The output of a 5:1 reducer: it gathers the torque of three planet gears, 32 N m at peak, and drives a belt pulley that pulls with 450 N, 15 mm from the shaft's tip, and pushes or draws with 225 N. From the tip, the pulley needs 14 h7 over 30 mm, a 5 x 5 x 25 key starting at 2.5 and an M5 end thread; a 17 mm bore bearing lies from 32.5 to 42.5 between a circlip and a 1.5 mm shim, and one of 20 mm bore and 32 outside from 74.5 to 81.5. The planets, 17.4 across and 10 wide with a 0.5 mm washer at each end, are centred at 65 on hardened 6 x 20 pins, 13.5 off the axis; a 12 mm sun gear enters from the rear as far as 59.5, all inside a 42 mm ring, 3,000 times a year.

Shaft and planet carrier are one piece, so no joint between them has to carry 32 N m. It is turned and milled from 42CrMo4 bar already tempered to 30 HRC, and no heat follows to move the pins.

The carrier is 39 across, 1.5 clear of the ring. Three windows, 22 wide and 11.2 long, let the planets in from the side with 0.2 of end play. The webs between them join two walls, so each pin is held at both ends. At peak a pin carries 32,000 / (3 x 13.5) = 790 N, and half of that on the 3.4 mm rear wall is 19 MPa.

The pins are pressed in from the rear down to a step. The rear bearing then stands 0.5 behind them and blocks their way out; 3 mm holes let them be driven back. The pin holes are finished last, from the ground journals. A 16 mm bore from the rear clears the sun.

The part in OpenSCAD (millimetres):

```openscad
// Output shaft.

$fn = 180;

PRESS = 0.025;
BEARING_GRIP = 0.01;
MALE_PLAY = 0.01;
EDGE = 0.3;
LEAD = 0.5;
DRILL_POINT = 140;
M5 = 5;
M5_CORE = 4.2;
THREAD_L = 12;
CORE_L = 15;
MODULE = 0.6;
SUN_TEETH = 18;
PLANET_TEETH = 27;
PLANET_ANGLES = [0, 120, 240];
GEARS_AT = 30;
PLANET_W = 10;
ORBIT = MODULE * (SUN_TEETH + PLANET_TEETH) / 2;
SHAFT_CLIP = [17, 16.2, 1, 2.3, 3.8];  // DIN 471
CLIP_PLAY = 0.1;
JOURNAL_D = 17;
OUTPUT_BEARING_W = 10;
FRONT_BEARING_AT = -2.5;
SHIM_T = 1.5;
SHIM_AT = FRONT_BEARING_AT + OUTPUT_BEARING_W;
SHAFT_CLIP_AT = FRONT_BEARING_AT - SHAFT_CLIP[2];
REAR_JOURNAL_D = 20;
REAR_SHOULDER_D = 23;
SHAFT_D = 14;
SHAFT_L = 30;
SHAFT_OUT = 35;
CENTRE_D = 8;  // tapped 60 degree centre hole, after DIN 332
// DIN 6885 A
KEY_W = 5;
KEY_L = 25;
KEY_DEPTH = 3;
KEY_START = 2.5;
SHOULDER_D = 20;
RELIEF_W = 1.1;
RELIEF_DEPTH = 0.2;
ROOT_R = 0.4;
CARRIER_D = 39;
CARRIER_L = 23;
CHEEK_T = 3.4;
BOSS_L = 0.5;
REAR_JOURNAL_L = 6.5;
SUN_ROOM_D = 16;
SUN_ROOM_L = 22.5;
WINDOW_W = 22;
WINDOW_R = 3.5;
WINDOW_FLOOR = 3.5;
END_PLAY = 0.2;
PIN_D = 6;
PIN_L = 20;
WASHER_T = 0.5;
PIN_OVER = 0.01;  // m6
PIN_HOLE = PIN_D + PIN_OVER - PRESS;
// the pin is pressed down to a step, and driven out from the front
PIN_STOP_D = 5.5;
PIN_STOP_L = 1;
KNOCK_OUT_D = 3;
WINDOW_H = PLANET_W + 2 * WASHER_T + END_PLAY;
KEY_Z = KEY_START + KEY_L / 2;
SHAFT_GROOVE_Z = SHAFT_OUT + SHAFT_CLIP_AT;
SHOULDER_Z = SHAFT_OUT + SHIM_AT + SHIM_T;
WINDOW_Z = SHAFT_OUT + GEARS_AT;
CARRIER_END = WINDOW_Z + WINDOW_H / 2 + CHEEK_T;
CARRIER_Z = CARRIER_END - CARRIER_L;
REAR_JOURNAL_Z = CARRIER_END + BOSS_L;
SHAFT_END = REAR_JOURNAL_Z + REAR_JOURNAL_L;
eps = 0.01;

function point_length(d, angle = DRILL_POINT) = d / 2 / tan(angle / 2);

// The (radius, z) points of a turned outline, from (diameter, z) corners; a corner's third number chamfers it.
function contour(corners) =
    let (n = len(corners), spots = [for (c = corners) [c[0] / 2, c[1]]])
    [for (i = [0 : n - 1])
        let (here = spots[i], cut = corners[i][2])
        each (is_undef(cut)
            ? [here]
            : [for (p = [spots[(i + n - 1) % n], spots[(i + 1) % n]])
                here + cut * (p - here) / norm(p - here)])];

// The (diameter, z) corners of the fillet where a shaft meets the shoulder above it.
function root(d, z) =
    [for (a = [180 : -7.5 : 90]) [d + 2 * ROOT_R * (1 + cos(a)), z - ROOT_R * (1 - sin(a))]];

// The sketch that is revolved about z.
module half_section(corners) {
    polygon(contour(corners));
}

// The half section of a plain ring, bore or groove.
module band(bore, d, z, length) {
    translate([bore / 2, z]) square([(d - bore) / 2, length]);
}

module clip_groove(clip, z) {
    band(clip[1], 2 * clip[0] - clip[1], z, clip[2] + CLIP_PLAY);
}

// The groove that a journal's grinding wheel runs out in.
module relief(d, z) {
    band(d - 2 * RELIEF_DEPTH, d + 2 * RELIEF_DEPTH, z, RELIEF_W);
}

// The half section of a blind thread and its drilled core, from z = 0 up.
module tapped_hole(d, core) {
    half_section([[0, 0], [d, 0], [d, THREAD_L], [core, THREAD_L], [core, CORE_L],
                  [0, CORE_L + point_length(core)]]);
}

module keyway() {
    width = KEY_W - PRESS;
    translate([SHAFT_D / 2 - KEY_DEPTH, 0, KEY_Z])
        rotate([90, 0, 90])
            linear_extrude(KEY_W)
                hull()
                    for (side = [-1, 1])
                        translate([0, side * (KEY_L - width) / 2]) circle(d = width);
}

module planet_window() {
    translate([WINDOW_FLOOR, 0, WINDOW_Z])
        rotate([90, 0, 90])
            linear_extrude(CARRIER_D)
                offset(r = WINDOW_R)
                    square([WINDOW_W - 2 * WINDOW_R, WINDOW_H - 2 * WINDOW_R], center = true);
}

module pin_hole() {
    step_z = CARRIER_END - PIN_L;
    stop_z = step_z - PIN_STOP_L;
    sink = point_length(PIN_STOP_D) - point_length(KNOCK_OUT_D);
    translate([ORBIT, 0, 0])
        rotate_extrude()
            half_section([[0, CARRIER_Z - eps], [KNOCK_OUT_D, CARRIER_Z - eps], [KNOCK_OUT_D, stop_z - sink],
                          [PIN_STOP_D, stop_z], [PIN_STOP_D, step_z], [PIN_HOLE, step_z],
                          [PIN_HOLE, REAR_JOURNAL_Z + eps], [0, REAR_JOURNAL_Z + eps]]);
}

floor_z = SHAFT_END - SUN_ROOM_L;
journal = JOURNAL_D + BEARING_GRIP;
rear_journal = REAR_JOURNAL_D + BEARING_GRIP;

difference() {
    rotate_extrude()
        difference() {
            half_section([
                [0, point_length(CENTRE_D, 60)], [CENTRE_D, 0], [SHAFT_D - MALE_PLAY, 0, LEAD],
                each root(SHAFT_D - MALE_PLAY, SHAFT_L),
                [journal, SHAFT_L, EDGE], [journal, SHOULDER_Z], [SHOULDER_D, SHOULDER_Z],
                each root(SHOULDER_D, CARRIER_Z),
                [CARRIER_D, CARRIER_Z, LEAD], [CARRIER_D, CARRIER_END, LEAD], [REAR_SHOULDER_D, CARRIER_END],
                [REAR_SHOULDER_D, REAR_JOURNAL_Z], [rear_journal, REAR_JOURNAL_Z], [rear_journal, SHAFT_END, EDGE],
                [SUN_ROOM_D, SHAFT_END, 2 * LEAD], [SUN_ROOM_D, floor_z], [0, floor_z]
            ]);
            clip_groove(SHAFT_CLIP, SHAFT_GROOVE_Z);
            relief(JOURNAL_D, SHOULDER_Z - RELIEF_W);
            relief(REAR_JOURNAL_D, REAR_JOURNAL_Z);
            tapped_hole(M5, M5_CORE);
        }
    keyway();
    for (angle = PLANET_ANGLES)
        rotate([0, 0, angle]) {
            planet_window();
            pin_hole();
        }
}
```
